- Two of these grip a 0.8 mm galvanised wire between them and push it through a tying gun.
- Their axes are 18 mm apart. The second one's pin sits on a spring that gives way by a few tenths of a millimetre.
- The driven one sits on a 4 mm motor shaft with a 0.5 mm flat, which gives 0.2 N m at 850 rpm. The other runs free on a 4 mm pin and must be driven by its partner.
- The wire should move at about 0.8 m/s and must not slip when the jaw bends it.
- The wheel must be removable from the shaft with a hexagon key.
- Steel dust and zinc flakes are always present.
- One part for both places is wanted: 100 a year.

If both wheels are also gears, the motor drives both and the wire is pushed from two sides. With 18 mm between axes, module 1 and 18 teeth give exactly that pitch diameter. The teeth are hobbed on a turned C45 blank, 7 mm wide, which is then hardened and has its bore ground.

A groove 1.2 mm wide runs round the middle and keeps the wire in its plane. Its floor is 17.5 mm in diameter, so two wheels leave 18 − 17.5 = 0.5 mm for a 0.8 mm wire. The spring gives the missing 0.3 mm and so makes the grip. The groove is cut into the teeth, so its floor is broken by the tooth gaps and bites.

At 850 rpm the floor moves at π × 17.5 × 850/60 = 780 mm/s, and 0.2 N m pushes with 0.2/0.00875 = 23 N. An 11 mm hub beside the teeth takes an M3 set screw, which bears on the shaft's flat.

The model, in build123d:

```python
"""Feed wheel. z = 0 is the wire's groove; its toothed floor bites the wire between two wheels."""

import math
from types import SimpleNamespace as Sizes
from build123d import *

DOWN = (Align.CENTER, Align.CENTER, Align.MAX)
BACKLASH = 0.1
WIRE_D = 0.8
FEED_MOTOR = Sizes(d=22, length=50, shaft=4, hexagon=0, out=21, pilot=8, bolts=17, screw=2.5, rpm=850, nm=0.2)
FEED_TEETH = 18
FEED_W = 7
FEED_HUB = 7.2
FEED_HUB_D = 11
FEED_PINCH = 0.3
FEED_GROOVE = (FEED_TEETH - WIRE_D + FEED_PINCH, 1.2)  # diameter, width


def half_section(*corners):
    """The outline of a turned piece from (diameter, z) corners; a third number chamfers that corner."""
    points = [Vector(c[0] / 2, c[1]) for c in corners]
    outline = []
    for k, corner in enumerate(corners):
        beside = points[k - 1], points[(k + 1) % len(points)]
        outline += [points[k] + (p - points[k]).normalized() * corner[2] for p in beside] if len(corner) > 2 else [points[k]]
    with BuildSketch(Plane.XZ) as sketch:
        with BuildLine():
            Polyline(*outline, close=True)
        make_face()
    return sketch.sketch


def drilled(d, depth):
    Cylinder(d / 2, depth, align=DOWN, mode=Mode.SUBTRACT)


def radial(d, z, angles):
    """Places round a cylinder that face outward."""
    return [Rot(0, 0, a) * Pos(d / 2, 0, z) * Rot(0, 90, 0) for a in angles]


def gear_outline(module, teeth, backlash=BACKLASH):
    """Involute teeth of 20 degrees, the first on +x."""
    pitch = module * teeth / 2
    base, tip, root = pitch * math.cos(math.radians(20)), pitch + module, pitch - 1.25 * module
    involute = lambda r: math.tan(a := math.acos(min(base / r, 1))) - a
    half = lambda r: (math.pi * module / 2 - backlash) / (2 * pitch) + involute(pitch) - involute(r)
    start = max(base, root)
    radii = [start + (tip - start) * f for f in (0, 0.15, 0.4, 0.7, 1)]
    at = lambda r, a: (r * math.cos(a), r * math.sin(a))
    with BuildSketch() as outline:
        with BuildLine():
            for k in range(teeth):
                a, step = 2 * math.pi * k / teeth, 2 * math.pi / teeth
                for side in (-1, 1):
                    Spline(*[at(r, a + side * half(r)) for r in radii])
                    if root < start:
                        Line(at(root, a + side * half(start)), at(start, a + side * half(start)))
                ThreePointArc(at(tip, a - half(tip)), at(tip, a), at(tip, a + half(tip)))
                ThreePointArc(at(root, a + half(start)), at(root, a + step / 2), at(root, a + step - half(start)))
        make_face()
    return outline.sketch


FEED_SCREW_TURN = 90
FEED_SCREW = radial(FEED_HUB_D, -(FEED_W + FEED_HUB) / 2, [FEED_SCREW_TURN])[0]
bore = FEED_MOTOR.shaft

outline, floor, half = gear_outline(1, FEED_TEETH), FEED_GROOVE[0], FEED_GROOVE[1] / 2
with BuildPart() as wheel:
    with Locations((0, 0, -FEED_W / 2)):
        add(Solid.extrude(outline.face(), (0, 0, FEED_W)))
        Cylinder(FEED_HUB_D / 2, FEED_HUB, align=DOWN)
    revolve(half_section((floor, -half), (30, -half), (30, half), (floor, half)), Axis.Z, mode=Mode.SUBTRACT)
    Cylinder(bore / 2, 40, mode=Mode.SUBTRACT)
    with Locations(FEED_SCREW):
        drilled(3, FEED_HUB_D / 2)

result = wheel.part
```
